Needed: 320 road wheels a year for a small tracked robot. Each turns on a fixed 12 mm axle with two sealed 6001 bearings (12 x 28 x 8), whose outer faces are 36 mm apart and centred in the wheel's 50 mm width. It carries two rubber tyres, each 17 mm wide with an 86 mm bore, flush with its two side faces. They run on the inside of the track at 110 mm diameter. The track's guide teeth, 10 mm wide and 17 mm high, pass between the tyres. A 32 mm cap on the axle's end must not stand out noticeably beyond the wheel's face. A wheel carries 210 N at rest and about three times that on landing from a kerb, in mud and water.

The guide teeth split the wheel in two. Their tips reach in to 76 mm diameter, so a groove 16 mm wide runs down to a 35 mm hub, with 3 mm of room at each side of a tooth.

I turn it from an aluminium 6061 billet in two chuckings. Each side is dished 7 mm deep, which sets the bearings at their 36 mm and hides the axle's cap. That leaves two webs 10 mm thick. The bearings press into 27.98 mm seats against a 24 mm bore.

Eight 18 mm holes on a 55 mm circle go through both webs. They take out 8 x 254 x 20 mm³, or 110 g, and let mud out of the groove. The narrowest spoke between them is 3 mm wide, 60 mm² over both webs. If it alone took the 630 N of a landing, it would see about 10 MPa.

The model, in OpenSCAD:

```openscad
// Wheel.

$fn = 180;

WHEEL_W = 50;
RIM_D = 86;
TYRE_W = 17;
DISH_D = 79;
DISH_DEPTH = 7;
WHEEL_HUB_D = 35;
WHEEL_HOLES = 8;
WHEEL_HOLE_D = 18;
WHEEL_HOLE_CIRCLE = 55;
BEARING = [12, 28, 8];  // 6001: bore, outer diameter, width
SEAT_PRESS = 0.02;
CHAMFER = 0.5;
eps = 0.01;

outer = BEARING[1] - SEAT_PRESS;
width = BEARING[2];

// Lower half of the section, as [radius, z]
half = [
    [24 / 2, DISH_DEPTH + width],
    [outer / 2, DISH_DEPTH + width],
    [outer / 2, DISH_DEPTH + CHAMFER],
    [outer / 2 + CHAMFER, DISH_DEPTH],
    [(DISH_D - 4) / 2, DISH_DEPTH],
    [DISH_D / 2, 0],
    [RIM_D / 2 - CHAMFER, 0],
    [RIM_D / 2, CHAMFER],
    [RIM_D / 2, TYRE_W],
    [WHEEL_HUB_D / 2, TYRE_W]
];

module body() {
    upper = [for (k = [len(half) - 1 : -1 : 0]) [half[k][0], WHEEL_W - half[k][1]]];
    rotate_extrude()
        polygon(concat(half, upper));
}

module holes() {
    for (k = [0 : WHEEL_HOLES - 1])
        rotate([0, 0, 360 * k / WHEEL_HOLES])
            translate([WHEEL_HOLE_CIRCLE / 2, 0, -eps])
                cylinder(d = WHEEL_HOLE_D, h = WHEEL_W + 2 * eps);
}

difference() {
    body();
    holes();
}
```
